We need the foot of a small tilting rotary axis, which bolts to a laser marker's table and carries two upright plates. Seen from the table side, take the middle of one long edge as zero, x along it and y across.

The uprights are 8 mm thick, centred on x = ±35, and run from y = 0 to 97. Each has two M5 threads, 11 mm deep, at y = 14 and 83. The one at +35 sets the position with two 4 mm pins, 4.5 mm proud, at y = 30 and 72. The other must be free to shift a few tenths.

The table has M5 threads 104 mm apart, and a second pair 50 to 65 mm away, spaced 95 to 115 mm. Its cap screws have 8.5 mm heads, no washers, and pull 2.5 kN each. The foot must lie flat and stay within 140 x 110 mm. Dry room; 1,500 a year.

The table screws decide most of this plate. They have no washers, so the slots must leave metal under an 8.5 mm head. At 5.8 mm wide, 11.6 mm² remain and carry 2.5 kN at 216 MPa, under the yield of 6061-T6, about 275 MPa. A 6.6 mm slot would leave 7 mm² and 360 MPa. For the same reason the slots have no chamfer on the heads' side.

Two closed slots, 104 mm apart, run across the plate with 22 mm of travel. Two open ones run in from the ends and take screws down to 46 mm from the middle, for the pair whose spacing varies.

It is milled from plate to 125 x 97 x 8 mm. The uprights' screws come from below, with heads sunk 5.4 mm, so 0.4 mm under the table face. Their 5.8 mm holes give the free upright its shift. One pin has a round 4.04 mm hole, the other a slot 5.5 mm long that takes up pitch error.

CAD program (FreeCAD, mm):

```python
"""Base plate. The face that lies on the table is on top; on the other, the table slots keep their full edges under the screws' heads."""

import FreeCAD as App
import Part
from FreeCAD import Vector

BREAK = 0.3  # small chamfer
BASE_W, BASE_H, BASE_T = 125, 97, 8
TABLE_SLOT_W = 5.8  # ISO 273 coarse for the M5 table screws; kept this narrow so that their bare heads seat
OPEN_SLOT_AT, OPEN_SLOT_END = 79, 46
SHUT_SLOT_AT, SHUT_SLOT_ENDS = 52, (9, 31)
FOOT_SCREWS, FOOT_DOWELS = (14, 83), (30, 72)  # along the foot of a side plate
FOOT_HOLE_D = 5.8
FOOT_SINK_D = 10
FOOT_SINK = 5.4
DOWEL_D = 4
DOWEL_PLAY = 0.04
DOWEL_SLOT_L = 5.5  # takes up any error in the dowels' pitch
PLATE_T, PLATE_GAP = 8, 62
FOOT_Y = (PLATE_GAP + PLATE_T) / 2
FOOT_SCREW_HOLES = [(side * FOOT_Y, at) for side in (-1, 1) for at in FOOT_SCREWS]
DOWEL_ROUND, DOWEL_SLOT = [(FOOT_Y, at) for at in FOOT_DOWELS]


def slot(start, end, width):
    """A slot through the plate, between the centres of its round ends."""
    along = (end - start).normalize() * (width / 2)
    across = Vector(-along.y, along.x, 0)
    edges = [
        Part.LineSegment(start - across, end - across).toShape(),
        Part.Arc(end - across, end + along, end + across).toShape(),
        Part.LineSegment(end + across, start + across).toShape(),
        Part.Arc(start + across, start - along, start - across).toShape(),
    ]
    return Part.Face(Part.Wire(edges)).extrude(Vector(0, 0, BASE_T))


def table_slots():
    slots = []
    for side in (-1, 1):
        slots.append(slot(
            Vector(side * OPEN_SLOT_END, OPEN_SLOT_AT, 0),
            Vector(side * (BASE_W - OPEN_SLOT_END), OPEN_SLOT_AT, 0),
            TABLE_SLOT_W,
        ))
        slots.append(slot(
            Vector(side * SHUT_SLOT_AT, SHUT_SLOT_ENDS[0], 0),
            Vector(side * SHUT_SLOT_AT, SHUT_SLOT_ENDS[1], 0),
            TABLE_SLOT_W,
        ))
    return slots


def dowel_slot():
    width = DOWEL_D + DOWEL_PLAY
    reach = Vector(0, (DOWEL_SLOT_L - width) / 2, 0)
    middle = Vector(*DOWEL_SLOT, 0)
    return slot(middle - reach, middle + reach, width)


base = Part.makeBox(BASE_W, BASE_H, BASE_T, Vector(-BASE_W / 2, 0, 0))
for x, y in FOOT_SCREW_HOLES:
    base = base.cut(Part.makeCylinder(FOOT_HOLE_D / 2, BASE_T, Vector(x, y, 0)))
    base = base.cut(Part.makeCylinder(FOOT_SINK_D / 2, FOOT_SINK, Vector(x, y, BASE_T - FOOT_SINK)))
base = base.cut(Part.makeCylinder((DOWEL_D + DOWEL_PLAY) / 2, BASE_T, Vector(*DOWEL_ROUND, 0)))
base = base.cut(dowel_slot())
base = base.makeChamfer(BREAK, [e for e in base.Edges if e.CenterOfMass.z < 0.01])
for table_slot in table_slots():
    base = base.cut(table_slot)
base = base.makeChamfer(BREAK, [e for e in base.Edges if e.CenterOfMass.z > BASE_T - 0.01])

result = base
Part.show(result)
```
